Small hinge pins for a jumping robot, 25 a year. Four join the knees of its legs, and one carries a front limb.

Every joint is the same to the pin: a stack 6.4 mm wide with 2.2 mm bores. At the knees that is a fork with a 3.6 mm tongue in a 4 mm slot. The parts are printed resin and must turn freely.

The pin is held at both ends by a loop of soft 0.4 mm wire, 1.6 mm inside and 0.82 mm wide along the pin. It has to come out again at the bench with pliers.

Load: up to 60 N across the pin when a leg is forced against its stops. Every tenth of a gram counts. Stay within 2 mm of each side of the joint, as a wall stands beyond one of them.

A 2 mm pin in 2.2 mm bores turns freely. At 60 N, each cheek takes 30 N, 1.7 mm from the middle of its half of the tongue. That makes 51 N·mm, or 65 MPa, far below the yield of 7075-T6. Aluminium is therefore strong enough, at about a third of steel's mass.

The wires need a groove at each end: 1.6 mm in diameter and 0.9 mm wide, so the loop drops in with a little room. Each groove begins 0.1 mm outside the joint, which leaves end play without letting the pin wander. Beyond it, 0.35 mm of full diameter holds the wire in, and a 0.15 mm chamfer ends the pin. That makes the pin 9.4 mm long, the same at both ends, so it can't go in the wrong way round.

It is turned, grooved and parted off in one set-up. Black anodising protects the surface that runs in the resin.

CAD program (OpenSCAD, mm):

```openscad
// Pivot pin.

$fn = 96;

FORK_T = 6.4;
PIN_D = 2;
PIN_PLAY = 0.1;
PIN_CHAMFER = 0.15;
GROOVE_D = 1.6;
GROOVE_W = 0.9;
PIN_END = 0.5;
PIN_OUT = PIN_PLAY + GROOVE_W + PIN_END;  // beyond the fork

seat = FORK_T / 2 + PIN_PLAY;
end = FORK_T / 2 + PIN_OUT;

// half of the pin's profile, from the middle to the upper end
module half_profile() {
    polygon([
        [0, 0],
        [PIN_D / 2, 0],
        [PIN_D / 2, seat],
        [GROOVE_D / 2, seat],
        [GROOVE_D / 2, seat + GROOVE_W],
        [PIN_D / 2, seat + GROOVE_W],
        [PIN_D / 2, end - PIN_CHAMFER],
        [PIN_D / 2 - PIN_CHAMFER, end],
        [0, end]
    ]);
}

module pin() {
    rotate_extrude()
        union() {
            half_profile();
            mirror([0, 1]) half_profile();
        }
}

pin();
```
